- Axle for the rotating grip on a winch crank; it also keeps the grip from sliding off.
- Crank arm: 304, 6 mm thick, with a plain 10 mm hole. The joint must never work loose and needs no later removal.
- Grip: plastic, 109 mm long. Its bore is 14.3 mm at the arm's end and widens to 16.6 mm at the far end, which has a recess 21 mm across and 3 mm deep.
- The grip needs about 1 mm of end play, and nothing may stand out beyond it to catch a sleeve.
- Load: 250 N from the hand, centred 55 mm from the arm.
- Wet and salty, never greased after delivery.
- 6,000 a year.

A bought bolt would need a locked nut and wouldn't fit a bore that widens outward. The pin is therefore cold headed from 304, which forms all its steps without cutting.

The shank is 14 mm across and 103 mm long, and carries the grip at the arm's end. Next comes a 4 mm neck of 16.2 mm, which fills the wide end of the bore with 0.4 mm of play. The head, 20 mm across and 2.5 mm thick, sits in the recess; with the grip pushed against the arm, only the head's 0.5 mm chamfer stands out. From arm to head there are 107 mm for 106 mm of grip, which gives the 1 mm of end play.

The tail is 10 mm across and is riveted over behind the arm to 12 mm, with the shank's shoulder against the front. It is the weakest section: 250 N x 55 mm bends it with 140 MPa.

The part in FreeCAD (millimetres):

```python
"""Grip pin. As riveted: the punch leaves a dimple in the tail."""

import FreeCAD as App
import Part
from FreeCAD import Vector

EDGE = 0.5
ARM_T = 6
GRIP_L = 109
GRIP_GAP = 0.5
GRIP_RECESS = 3
SPINDLE_D, SPINDLE_NECK, SPINDLE_HEAD, SPINDLE_TAIL = 14, (16.2, 4), (20, 2.5), 10  # the grip's pin
SPINDLE_RIVET, DIMPLE = (12, 1.5), (5, 1.5)
SPINDLE_L = GRIP_L + 2 * GRIP_GAP - GRIP_RECESS - SPINDLE_NECK[1]


def stack(z, *steps):
    """A round piece of steps (diameter, length), from z upward."""
    pieces = []
    for d, length in steps:
        pieces.append(Part.makeCylinder(d / 2, length, Vector(0, 0, z)))
        z += length
    return pieces[0].multiFuse(pieces[1:]).removeSplitter()


pin = stack(-ARM_T - SPINDLE_RIVET[1], SPINDLE_RIVET, (SPINDLE_TAIL, ARM_T), (SPINDLE_D, SPINDLE_L), SPINDLE_NECK, SPINDLE_HEAD)
heights = [v.Z for v in pin.Vertexes]
ends = (min(heights), max(heights))
rims = [e for e in pin.Edges if any(all(abs(v.Z - z) < 1e-6 for v in e.Vertexes) for z in ends)]
pin = pin.makeChamfer(EDGE, rims)

dimple = Part.makeCone(DIMPLE[0] / 2, 0, DIMPLE[1], Vector(0, 0, -ARM_T - SPINDLE_RIVET[1]))
pin = pin.cut(dimple)

result = pin
Part.show(result)
```
